The steel release lever of a bicycle brake ends in a round tab that the thumb pushes. A bare plated tab is slippery when wet, so it gets a facing.

- Tab: 12 mm in diameter, 2.5 mm thick, with a 3 mm hole through its centre. Datum: the tab's outer face.
- The facing covers most of the tab without overhanging its edge.
- Thumb force of up to 100 N presses it against the tab.
- It must not come loose or be lost, and is never removed in service.
- No separate fastener and no glue.
- Rain, sun and road salt. 100,000 are needed each year.

With no screw or glue allowed, the facing has to fasten itself, and a thermoplastic pin can be formed over behind the tab. The button is injection-moulded in black PA6 with a 2.9 mm pin. Once it is through the 3 mm hole, the pin's end is hot-staked into a head 4.4 mm across and 0.7 mm high. That head takes about 1.6 mm of extra pin length.

The disc is 11.4 mm across, so it stays 0.3 mm inside the tab's edge all round, and 2 mm thick. Thumb force goes straight through it into the steel and doesn't load the pin. The outer edge is rounded by 1 mm for comfort, and a shallow recess, 0.2 mm deep, gives the thumb an edge to feel. The rim tapers slightly so that the piece leaves its mould.

The part in FreeCAD (millimetres):

```python
"""Button."""

import FreeCAD as App
import Part
from FreeCAD import Vector

PLAY = 0.1
LEVER_T = 2.5
BUTTON_D, BUTTON_T, BUTTON_PIN = 11.4, 2, 3
STAKE_D, STAKE_H = 4.4, 0.7  # the button's pin is hot-staked behind the tab
head_d = STAKE_D
head_h = STAKE_H

pin, behind = (BUTTON_PIN - PLAY) / 2, -LEVER_T
rim = BUTTON_D / 2 - 0.2
points = [(0, behind), (pin, behind), (pin, 0), (BUTTON_D / 2, 0), (rim, BUTTON_T), (3.8, BUTTON_T),
          (3.5, BUTTON_T - 0.2), (0, BUTTON_T - 0.2)]
profile = Part.makePolygon([Vector(x, 0, z) for x, z in points + points[:1]])
button = Part.Face(profile).revolve(Vector(0, 0, 0), Vector(0, 0, 1), 360)
rim_edges = [e for e in button.Edges if isinstance(e.Curve, Part.Circle) and abs(e.Curve.Radius - rim) < 1e-6]
button = button.makeFillet(1, rim_edges)
head = Part.makeCylinder(head_d / 2, head_h, Vector(0, 0, behind - head_h))

result = button.fuse(head).removeSplitter()
Part.show(result)
```
